Grease in a strain wave reducer must not reach the motor beside it, and this part closes the way between them round a rotor neck of 29 mm diameter that turns at up to 5,000 rpm. It lies in a recess of 60 mm diameter and 2.5 mm depth, under the reducer's circular spline, which eight M3 screws on a 54 mm circle draw down and which needs at least 1.5 mm of the recess to centre itself. The reducer's cup turns 0.5 mm above the spline's lower face, any drag on the rotor costs motor torque, and two are needed a year.

At 5,000 rpm the neck's surface runs at π x 0.029 x 83 = 7.6 m/s, where a rubbing lip would drag and heat. A narrow gap is enough, because the reducer is packed with grease and not filled with oil.

The shield is a flat ring, laser-cut from 0.5 mm 5052-H32 sheet. That thickness leaves the spline 2 mm of the recess. The bore is 29.6 mm, a gap of 0.3 mm all round. The outside is 59.8 mm, so the ring can sit at most 0.1 mm off centre, which still leaves a gap of about 0.2 mm.

Eight 3.4 mm holes pass the spline's own screws, which clamp the ring flat.

The part in build123d (millimetres):

```python
"""Grease shield."""

from math import cos, radians, sin
from build123d import *

SPLINE_D = 60
SPLINE_PCD = 54
SPLINE_SCREWS = 8
SHIELD_T, SHIELD_GAP, ROTOR_NECK_R = 0.5, 0.3, 14.5  # the shield keeps the reducer's grease out of the motor
CLEAR = {2: 2.4, 2.5: 2.9, 3: 3.4, 4: 4.5, 5: 5.5, 6: 6.6, 8: 9}


def polar(r, angle):
    return r * cos(radians(angle)), r * sin(radians(angle))


def bolt_circle(d, count, start=0):
    return [polar(d / 2, start + 360 * k / count) for k in range(count)]


SPLINE_PLACES = bolt_circle(SPLINE_PCD, SPLINE_SCREWS)

with BuildPart() as shield:
    with BuildSketch():
        Circle(SPLINE_D / 2 - 0.1)
        with Locations(*SPLINE_PLACES):
            Circle(CLEAR[3] / 2, mode=Mode.SUBTRACT)
        Circle(ROTOR_NECK_R + SHIELD_GAP, mode=Mode.SUBTRACT)
    extrude(amount=SHIELD_T)

result = shield.part
```
